- Covers the wick-winding gear of an oil lamp, holds its shaft down and steadies the wick tube.
- Datum: the tube's centre, on the font's flat top.
- Below it: a soldered round shell, 19.2 mm outside, with its rim 4.35 mm high.
- Shaft: 3 mm, running left to right, 6 mm high and 4.2 mm behind the datum. It rests on the shell's rim, comes out at least on the left, and must turn freely.
- Two toothed wheels on it: 8 mm across, 0.8 mm thick, 3 mm to each side.
- Wick tube: 13.8 x 2.8 mm outside, rising to 23 mm. Its lengthwise seam is only butted.
- The font breathes through a 1 mm vent in the shell, so this space must not be airtight.
- A reflector's edge hangs 14 mm above the font.
- About 80 °C, with creeping oil. Winding takes a few newtons. Make 50,000 a year.

An inverted cup does the whole job. It is drawn from 0.6 mm brass, which draws well, solders to the shell and stands the oil without a finish.

Its size comes from the wheels. Their tips reach 10 mm high, and the cup's roof is 10.9 mm high inside. Their rear corners reach 8.9 mm from the axis, inside a wall of 9.65 mm radius. That wall also slips over the shell with 0.05 mm a side for solder. Outside, the cup is 20.5 mm across and 11.5 mm high, 2.5 mm below the reflector.

Two notches, 3.3 mm wide, are open at the bottom, so the cap drops over a shaft that already carries its wheels. Their round ends stop 7.65 mm high. With the shell's rim they form a bearing 3.3 mm high for the 3 mm shaft.

The roof's slot, 13.9 x 2.9 mm, holds the tube upright and its seam shut. A 1 mm hole lets air through.

The model, in CadQuery:

```python
"""Burner cap."""

import cadquery as cq

T = 0.4
PLAY = 0.1
RUN = 0.15
CAP_T, CAP_D, CAP_H, CAP_R = 0.6, 20.5, 11.5, 1.5
VENT_D = 1
VENT_Y = 5
WICK_T = 2
TUBE_W = 13
TUBE_R = 0.8
SHAFT_D, SHAFT_H, SHAFT_BACK = 3, 6, 4.2
TUBE_SEAT = TUBE_W + 2 * T + PLAY, WICK_T + 2 * T + PLAY, TUBE_R + (T + PLAY) / 2


def tube_opening(vent=VENT_D):
    """The seat of the wick tube, and the vent beside it."""
    width, depth, radius = TUBE_SEAT
    return (
        cq.Sketch()
        .rect(width, depth)
        .vertices()
        .fillet(radius)
        .reset()
        .push([(0, VENT_Y)])
        .circle(vent / 2)
        .reset()
    )


cup = (
    cq.Workplane("XY")
    .circle(CAP_D / 2)
    .extrude(CAP_H)
    .faces(">Z")
    .edges()
    .fillet(CAP_R + CAP_T / 2)  # CAP_R is at the middle of the wall
    .faces("<Z")
    .shell(-CAP_T)
    .cut(cq.Workplane("XY").placeSketch(tube_opening()).extrude(CAP_H))
)

# two notches hold the shaft down on the shell's rim
notches = (
    cq.Workplane("YZ")
    .center(-SHAFT_BACK, 0)
    .slot2D(2 * SHAFT_H + SHAFT_D + 2 * RUN, SHAFT_D + 2 * RUN, 90)
    .extrude(CAP_D, both=True)
)

cap = cup.cut(notches)

result = cap
```
